- The fork at a welding robot's wrist. It carries the tilting head and houses greased angle gears.
- Datum: wrist centre, x to the tool, y along the tilt axis.
- At x −118: a flange with a Ø48 nose and four M6 screws at y ±18, z ±32. A drive rod ends at x −61.5 in a 16 × 5 bearing.
- At x −85.5, both sides: gear cartridges, Ø44, with Ø62 flanges from y 41 to 45 and three M3 on Ø53.
- Head: 67 wide, R57.5, tilting ±135° on a neck 64 deep.
- −y side: tilt reducer, Ø86, with a Ø104 flange from y 41 to 45 and twelve M3 on Ø95. +y side: bearing Ø96 × 8 from y 36.5.
- Belt covers lie on both sides from y ±45, each on four M4 at x −109, z ±33 and x −52, z ±40. Under each, a belt tensioner is held by an M3 at x −55.2, z 16.5 on the −y side and z −16.5 on the +y side.
- Load: 15 kg, 160 ahead of the centre; tilt drive 82 N m peak.
- 120 a year.

The reducer and the bearing on the tilt axis sit in opposite cheeks and must share one centre line. So both cheeks and the root are milled from one block of 6061, and those two seats are bored in line last, after the block has finished moving.

The cheeks run from y 34 to 45. That leaves the head 0.5 mm on each side, and 7 mm of metal under the flanges for their M3 threads. The root's face falls away at 45° above and below, which makes room for the neck at ±135°.

At the root the load makes 15 × 9.81 × 0.278 = 41 N m. With the wrist rolled by 90° it acts across the screws' 36 mm spacing, and two of them take about 570 N each. The tilt drive asks more: its 82 N m peak, all spent on the load, makes 82 × 278 / 160 = 142 N m at the root. That acts across the 64 mm spacing, and two screws take about 1.1 kN each. An M6 of class 8.8 clamps with some 9 kN, so they hold.

A Ø48 bore takes the flange's nose and forms the gear room; it steps down to the rod's bearing seat. Two M10 × 1 ports, top and bottom, fill and vent the grease. A Ø3 hole on the crown marks zero.

The part in CadQuery (millimetres):

```python
"""Wrist body."""

import math
import cadquery as cq


def polar(r, angle, about=(0, 0)):
    return about[0] + r * math.cos(math.radians(angle)), about[1] + r * math.sin(math.radians(angle))


def ring(d, count, first=0.0, about=(0, 0)):
    """Points on a pitch circle."""
    return [polar(d / 2, first + 360 * k / count, about) for k in range(count)]


def grid(xs, ys):
    return [(x, y) for x in xs for y in ys]


def spun(profile, plane, points=((0, 0),)):
    """The profile (r, z) revolved about the plane's normal, at each of the points."""
    tool = cq.Workplane("XZ").polyline(profile).close().revolve(360, (0, 0), (0, 1)).val()
    return cq.Workplane(plane).pushPoints(points).eachpoint(lambda at: tool.moved(at), True)


PITCH = {3: 0.5, 4: 0.7, 6: 1}
DRILL_POINT = 140
PRESS = 0.02
BOND = 0.03


def holes(plane, points, top, d, depth, pitch=0):
    """Drilled holes; depth is that of the full diameter or the thread."""
    r, core = d / 2, (d - pitch) / 2
    drill_depth = depth + 2 * pitch
    tip = drill_depth + core / math.tan(math.radians(DRILL_POINT / 2))
    step = [(core, top - depth), (r, top - depth)] if pitch else []
    return spun([(0, top - tip), (core, top - drill_depth), *step, (r, top), (0, top)], plane, points)


def tapped(plane, points, top, m, depth):
    return holes(plane, points, top, m, depth, PITCH[m])


WRIST_ROOT = -130
WRIST_NECK = 49
WRIST_R = 58

BEND_HOLES = ring(95, 12, 15)
CROSS_X = -85.5  # the cross shafts
CHEEK_IN = 34
CHEEK_OUT = 45
WRIST_FLANGE_T = 12
BODY_ROOT = WRIST_ROOT + WRIST_FLANGE_T
CARTRIDGE_D = 44
CARTRIDGE_SEAT = 41
CARTRIDGE_HOLES = ring(53, 3, 60, (CROSS_X, 0))
TENSIONER = (-54, 16.5)
THROW = 1.2
TENSIONER_SCREW = (TENSIONER[0] - THROW, TENSIONER[1])
BODY_PILOT, BODY_SCREWS = 48, grid((-18, 18), (-32, 32))

NEAR_SIDE = cq.Plane((0, 0, 0), (1, 0, 0), (0, -1, 0))
FAR_SIDE = cq.Plane((0, 0, 0), (1, 0, 0), (0, 1, 0))
ROOT_SIDE = cq.Plane((0, 0, 0), (0, 1, 0), (-1, 0, 0))
STRIP_SCREWS, COVER_SCREWS = [(-109, -33), (-109, 33)], [(-52, -40), (-52, 40)]

# The outline: a round head that runs through hollow waists into the neck
WAIST_X, WAIST_Z, WAIST_R = -56, WRIST_NECK + 30, 30
LOW, HIGH = (WAIST_X, -WAIST_Z), (WAIST_X, WAIST_Z)
LEAN = math.degrees(math.acos(-(WRIST_R + WAIST_R) / math.hypot(WAIST_X, WAIST_Z)) - math.atan2(WAIST_Z, -WAIST_X))

body = (
    cq.Workplane("XZ")
    .moveTo(BODY_ROOT, -WRIST_NECK)
    .lineTo(WAIST_X, -WRIST_NECK)
    .threePointArc(polar(-WAIST_R, -(90 + LEAN) / 2, LOW), polar(-WAIST_R, -LEAN, LOW))
    .lineTo(*polar(WRIST_R, -LEAN))
    .threePointArc((WRIST_R, 0), polar(WRIST_R, LEAN))
    .lineTo(*polar(-WAIST_R, LEAN, HIGH))
    .threePointArc(polar(-WAIST_R, (90 + LEAN) / 2, HIGH), (WAIST_X, WRIST_NECK))
    .lineTo(BODY_ROOT, WRIST_NECK)
    .close()
    .extrude(CHEEK_OUT, both=True)
)

# The slot, with ramps: room for the neck at both ends of the head's tilt
SLOT_END = -WRIST_R - 1
RAMP_X = -47
reach = WRIST_R + 2
slot = (
    cq.Workplane("XZ")
    .polyline([
        (SLOT_END, RAMP_X - SLOT_END), (SLOT_END, SLOT_END - RAMP_X),
        (RAMP_X - reach, -reach), (90, -reach), (90, reach), (RAMP_X - reach, reach),
    ])
    .close()
    .extrude(CHEEK_IN, both=True)
)
body = body.cut(slot)

# Both cheeks
r = CARTRIDGE_D / 2
cartridge = [(0, 4), (r, 4), (r, CARTRIDGE_SEAT - 0.5), (r + 0.5, CARTRIDGE_SEAT),
             (63 / 2, CARTRIDGE_SEAT), (63 / 2, CHEEK_OUT), (0, CHEEK_OUT)]
for side in (NEAR_SIDE, FAR_SIDE):
    body = (
        body.cut(spun(cartridge, side, [(CROSS_X, 0)]))
        .cut(tapped(side, CARTRIDGE_HOLES, CARTRIDGE_SEAT, 3, 7))
        .cut(tapped(side, [TENSIONER_SCREW], CHEEK_OUT, 3, 7))
        .cut(tapped(side, STRIP_SCREWS, CHEEK_OUT, 4, 11))
        .cut(tapped(side, COVER_SCREWS, CHEEK_OUT, 4, 8))
    )

# The near side of the head
near_bore = [(0, CHEEK_IN - 1), (43, CHEEK_IN - 1), (43, CARTRIDGE_SEAT - 0.5), (43.5, CARTRIDGE_SEAT),
             (52.5, CARTRIDGE_SEAT), (52.5, CHEEK_OUT), (0, CHEEK_OUT)]
body = body.cut(spun(near_bore, NEAR_SIDE)).cut(tapped(NEAR_SIDE, BEND_HOLES, CARTRIDGE_SEAT, 3, 8))

# The bearing seat on the far side
seat = (96 - PRESS) / 2
far_bore = [(0, CHEEK_IN - 1), (46, CHEEK_IN - 1), (46, 36.5), (seat, 36.5),
            (seat, CHEEK_OUT - 0.5), (seat + 0.5, CHEEK_OUT), (0, CHEEK_OUT)]
body = body.cut(spun(far_bore, FAR_SIDE))

# The root: pilot, bearing seat and screws
pilot, seat = BODY_PILOT / 2, (16 + BOND) / 2
root_bore = [(0, 61), (6.5, 61), (6.5, 61.5), (seat, 61.5), (seat, 66.5), (15, 66.5), (15, 82), (pilot, 82),
             (pilot, -BODY_ROOT - 0.8), (pilot + 0.8, -BODY_ROOT), (0, -BODY_ROOT)]
body = body.cut(spun(root_bore, ROOT_SIDE)).cut(tapped(ROOT_SIDE, BODY_SCREWS, -BODY_ROOT, 6, 14))

# Grease ports, filler and outlet: the thread for a plug, and the way on from it
for hand in (1, -1):
    port = cq.Plane((-104, 0, hand * WRIST_NECK), (1, 0, 0), (0, 0, hand))
    body = body.cut(holes(port, [(0, 0)], 0, 10, 10, pitch=1)).cut(holes(port, [(0, 0)], 0, 6, 28))

# Zero mark. With the axis at zero it lies in line with that of the other link, and a two-pin mastering gauge enters them
zero_mark = cq.Plane((0, CHEEK_IN + 5, WRIST_R), (1, 0, 0), (0, 0, 1))
body = body.cut(holes(zero_mark, [(0, 0)], 2, 3, 4.5))

result = body
```
